A crossed roller bearing of 70 x 100 x 13 mm carries a robot's shoulder, and this part clamps its outer ring against a lip in an aluminium case, under a tilting moment of up to 433 N m. From the bearing's face as datum, the case has a plain bore of 101 mm for the first 1.5 mm and an M102 x 1 thread from there to 7.5 mm; everything within 84 mm across turns with the inner ring, and a turning cup 101 mm across begins at 8.4 mm. It must not work loose, it can be reached only from the cup's side before the cup goes in, and 100 a year are wanted.

There are only 8.4 mm between bearing and cup, so a hexagon or a separate lock ring has no room. I make a flat ring nut, 6.5 mm thick, which leaves 1.9 mm to the cup.

It is turned from 6061, like its case, so both grow alike with heat. A plain nose, 100 mm across and 2 mm long, passes the end of the case's thread and bears on the outer ring only. The bore of 90 mm stays 3 mm clear of the turning parts all round. The tilt puts 433,000 / (π x 51²) = 53 N on each millimetre round the thread; over its 3.9 mm of full length, half of which is metal at the pitch line, that is 53 / 1.95 = about 27 MPa in shear, so a fine, short thread is enough.

Four 2.5 mm holes on a 95 mm circle take a pin spanner, and thread lock keeps the nut tight.

The part in build123d (millimetres):

```python
"""Shoulder outer nut."""

from collections import namedtuple
from types import SimpleNamespace as Sizes
from build123d import *

SHOULDER_OFFSET = 176
RATIO = 100
WIDE = Sizes(outside=100, bore=88.5, m=6, screw=12, edge=8.5, tube=88.9, wall=6.35)
BEARING_WALL, BEARING = 9, Sizes(bore=20, seat=20.01, ring=23.8, outside=32, width=7, race=29.5, ball=3.5)  # 6804
SHAFT_SHOULDER = 8.6
SPACER = 4.3
STAR_T = 2
BRAKE_PLATE_T = 1.21
STAR_TIP = 28.5
SKIRT_WALL = 5
SEAT_FLANGE = 11
FLARE = 6
BOOT = 1.5
BOOT_PLAY = 0.5
FRONT_BEARING = Sizes(bore=40, seat=40.01, ring=45.5, outside=52, width=7, race=49, ball=3)  # 6808: it takes the wave generator's thrust
SHIELD = Sizes(t=4, lip=1.5, boss=58, clear=1)  # it carries that bearing, and keeps the grease from the motor
WAVE_HUB = Sizes(bore=26, d=44, pilot=5, pcd=33, m=3, recess=54)
RING_NUT = Sizes(t=6.5, nose=2, run_out=1.5, hole=2.5)  # one clamps each ring of a crossed roller bearing, with thread lock
ABUTMENT = 5
SPLINE_RIM = 2.5


def joint_sizes(**given):
    """A joint's own frame: z along its axis toward the output, x along its side socket, 0 where the two cross."""
    j = Sizes(**{"ratio": RATIO, "shell": given["size"], "cup": None, **given})  # shell: the size of its cap, brake springs and covers
    gear, motor, cup = j.gear, j.motor, j.cup
    j.coil = (motor.length - motor.stack) / 2
    if cup:
        j.spline = j.seat + cup.width
        j.boss = j.spline + cup.length
        j.cup_room = j.rollers.outside + 4
        j.mouth, j.gear_end, j.grip = j.cup_room + 5, j.seat - SHIELD.clear - SHIELD.t, cup.width + gear.grip
        j.wave = j.seat - SHIELD.clear - SHIELD.lip
        j.input = j.wave + WAVE_HUB.pilot
        j.stack = j.wave - FRONT_BEARING.width - 3.5 - motor.stack
        waist = cup.d + 2 * SPLINE_RIM
        j.flare = [(j.barrel, j.neck - FLARE), (waist, j.neck), *([(waist, j.rim - FLARE), (gear.d, j.rim)] if waist < gear.d else [])]
    else:
        j.out, j.front, j.neck = j.seat + gear.proud, j.seat, j.seat - SEAT_FLANGE
        j.mouth, j.gear_end, j.grip = gear.body, j.seat - gear.depth - 1, gear.flange
        j.input = j.out + 1 - gear.length
        j.stack = j.gear_end - 1 - j.coil - motor.stack
        j.flare = [(j.barrel, j.neck - FLARE), (gear.d, j.neck)]
    j.wall = j.stack - j.coil - 4
    j.rear = j.wall - BEARING_WALL
    j.band = j.barrel - 1
    j.skirt = j.band - 2 * SKIRT_WALL
    j.lead_r = max((motor.d + motor.gap) / 4, STAR_TIP + 3.5)
    j.spring_height = round(SHAFT_SHOULDER + BEARING_WALL - BEARING.width - SPACER - STAR_T - BRAKE_PLATE_T - j.shim - (j.springs - 1) * j.spring.t, 2)
    j.lap = Sizes(d=gear.d + 2 * (BOOT + BOOT_PLAY), low=j.socket.outside / 2 + BOOT + 2 * BOOT_PLAY, high=j.boot + BOOT_PLAY)  # the next link's skirt
    return j


HEAVY_SPRING = Sizes(kind="DIN 2093 C", d=40, t=1, free=2.3, newtons=995)
J32 = joint_sizes(
    size=32, seat=57, barrel=128, back=84, socket=WIDE, floor=74, reach=91.5, saddle=72, web=8, dish=58, next=SHOULDER_OFFSET,
    rated=178, peak=433, speed=120, spring=HEAVY_SPRING, springs=1, shim=1.7, boot=75, lead=2.5,
    cover=Sizes(d=162, front=81.5, lip=140, branch=146, reach=93.5, blend=5, screw=33, rib=49),
    gear=Sizes(d=147, flange=11, pcd=132, m=5, screw=20, body=115, depth=32.5, proud=25, length=65.5, bore=36, shaft=44,
               face=97, face_pcd=72, face_n=12, face_m=5, face_screw=14, nose=54, nose_pcd=45, nose_m=4, grams=(3060, 900, 400)),
    motor=Sizes(d=100, stack=15, length=27, gap=75, bore=62, rim=2.5, slots=24, torque=2.4, grams=(255, 250, 177)))
J40 = joint_sizes(**vars(J32) | dict(
    size=40, name="Shoulder", hub="Output flange 40", seat=14.5, neck=-2, rim=J32.neck, front=68, ratio=120, rated=382, peak=530,
    gear=Sizes(d=J32.gear.d, flange=12, grip=12, pcd=120, m=6, screw=40, body=109),
    cup=Sizes(size=40, peak=802, d=135, width=17, teeth=101.6, length=28.6, boss=64, boss_t=8.5, bore=32, pcd=50, m=10, screw=30, grams=(850, 340, 510)),
    rollers=Sizes(bore=70, outside=100, width=13, pitch=84.2, roller=4.9, static=27.7, z=67.5, nut=-1, grams=(200, 150)),
    motor=Sizes(d=100, stack=30, length=42, gap=75, bore=62, rim=2.5, slots=24, torque=4.6, grams=(590, 250, 317))))
PITCH = {2.5: 0.45, 3: 0.5, 4: 0.7, 5: 0.8, 6: 1, 8: 1.25, 10: 1.5, 12: 1.75, 16: 1, 18: 1, 20: 1.5, 50: 1, 70: 1, 82: 1, 102: 1}  # fine from M16
DOWN = (Align.CENTER, Align.CENTER, Align.MAX)
FLIP = Rot(180, 0, 0)
Holes = namedtuple("Holes", "spots d depth kind recess", defaults=("plain", None))


def tapped(spots, m, depth):
    return Holes(spots, m, depth, "tapped")


def drill(*patterns):
    """Cuts hole patterns into the part that is being built. A tap drill runs two pitches past its thread."""
    for holes in patterns:
        with Locations(*[spot * Pos(0, 0, 0.5) for spot in holes.spots]):
            Cylinder(holes.d / 2, holes.depth + 0.5, align=DOWN, mode=Mode.SUBTRACT)
            if holes.kind == "tapped":
                Cylinder((holes.d - PITCH[holes.d]) / 2, holes.depth + 0.5 + 2 * PITCH[holes.d], align=DOWN, mode=Mode.SUBTRACT)
            elif holes.kind == "pointed":
                with Locations((0, 0, -holes.depth - 0.5)):
                    Cone(0, holes.d / 2, 0.3 * holes.d, align=DOWN, mode=Mode.SUBTRACT)
            elif holes.kind == "countersunk":
                Cone(1, holes.recess / 2 + 0.5, holes.recess / 2 - 0.5, align=DOWN, mode=Mode.SUBTRACT)
            elif holes.kind == "counterbored":
                Cylinder(holes.recess[0] / 2, holes.recess[1] + 0.5, align=DOWN, mode=Mode.SUBTRACT)


def on_circle(pcd, count, z, start=0, down=False):
    return [Rot(0, 0, start + k * 360 / count) * Pos(pcd / 2, 0, z) * (FLIP if down else Pos()) for k in range(count)]


def profile(*corners):
    """The (r, z) outline of a turned section, from corners (diameter, z) or (diameter, z, chamfer)."""
    points, out = [Vector(c[0] / 2, c[1]) for c in corners], []
    for k, corner in enumerate(corners):
        if len(corner) == 2:
            out.append(points[k])
        else:
            out += [points[k] + (points[n % len(points)] - points[k]).normalized() * corner[2] for n in (k - 1, k + 1)]
    return [(round(p.X, 4), round(p.Y, 4)) for p in out]


def outline(corners, plane=Plane.XY):
    """A sketch from corners (x, y) or (x, y, radius)."""
    with BuildSketch(plane) as shape:
        turn = sum(a[0] * b[1] - b[0] * a[1] for a, b in zip(corners, [*corners[1:], corners[0]]))
        Polygon(*[c[:2] for c in (corners if turn > 0 else corners[::-1])], align=None)
        for x, y, radius in (c for c in corners if len(c) == 3):
            fillet(shape.vertices().sort_by_distance((x, y, 0))[0], radius)
    return shape.sketch


def turn(section):
    """Revolves an (r, z) section about z; its seam lies at -x, away from side sockets."""
    revolve(outline(section, Plane((0, 0, 0), (-1, 0, 0), (0, 1, 0))), Axis.Z)


def case_thread(j):
    b = j.rollers
    return tapped([Pos(0, 0, b.z - RING_NUT.t - 1) * FLIP], b.outside + 2, RING_NUT.t + 1 - RING_NUT.run_out)


def inner_nut_profile(j, threaded=True):
    """Both nuts stand on their bearing rings."""
    m = j.rollers.bore
    bore = [(m, RING_NUT.t), (m, 0)] if threaded else [(m - PITCH[m], RING_NUT.t), (m - PITCH[m], 0, 0.5)]
    return profile((m + 2 * ABUTMENT, 0, 0.3), (m + 2 * ABUTMENT, RING_NUT.t), *bore)


def outer_nut_profile(j):
    d, m = j.rollers.outside, case_thread(j).d
    return profile((d - 2 * ABUTMENT, 0, 0.3), (d, 0, 0.3), (d, RING_NUT.nose), (m, RING_NUT.nose, 0.6), (m, RING_NUT.t), (d - 2 * ABUTMENT, RING_NUT.t))


def spanner_holes(j, outer):
    return Holes(on_circle(j.rollers.outside - ABUTMENT if outer else j.rollers.bore + ABUTMENT, 4, RING_NUT.t, 45), RING_NUT.hole, RING_NUT.t)


j = J40
outer = True
section = outer_nut_profile(j) if outer else inner_nut_profile(j)
holes = [spanner_holes(j, outer)]
grooves = ()

with BuildPart() as piece:
    turn(section)
    for d, z0, z1 in grooves:
        revolve(outline(profile((d, z0), (d + 80, z0), (d + 80, z1), (d, z1)), Plane.XZ), Axis.Z, mode=Mode.SUBTRACT)
    drill(*holes)

result = piece.part
```
